Flux runs down round a contact tip and has to be laid in a neat heap over the arc. This part is the last one it passes.

Zero is the lower face of the flux body, which has an M27 x 2 thread, 10 deep. A hexagon lock nut, 16 high, goes under it on the same thread. The contact tip hangs in the middle: 12 across down to 13 below zero, then tapering to 8 at its end, 23 below. The wire is 4 mm.

Grains reach 2 mm, and a screen upstream passes up to 3.5. The outlet should end 15 to 20 below the contact tip, and its height must be adjustable by a few millimetres. It sits just over the weld, in radiant heat and spatter. It is a spare part too, but count on 40 a year.

Spatter and heat come first: copper carries heat away quickly, and steel spatter hardly sticks to it. The part is turned and bored from both ends, and threaded.

The bore is 21, which leaves (21 - 12) / 2 = 4.5 round the contact tip, more than the 3.5 that the screen lets through. From 3 above the tip's end it narrows to 15 at the mouth. Round the 4 mm wire that still leaves 5.5, and the flux falls close to the arc.

The mouth is 40 below the flux body, so 17 below the contact tip. The M27 thread runs from 8 above zero to 17 below: four turns in the body, the rest for the lock nut. Each turn moves the mouth by 2 mm.

Under the thread the wall is about 1.75, and at the lip 2. Outside, the end tapers to 19, to get near the pipe.

The model, in OpenSCAD:

```openscad
// Flux cone.

$fn = 96;

cone_tip = -40;

// corners [diameter, z]
corners = [
    [21, 8],
    [25, 8],
    [27, 7],
    [27, -17],
    [24.5, -18],
    [24.5, -22],
    [19, cone_tip],
    [15, cone_tip],
    [21, -20],
];

rotate_extrude()
    polygon([for (c = corners) [c[0] / 2, c[1]]]);
```
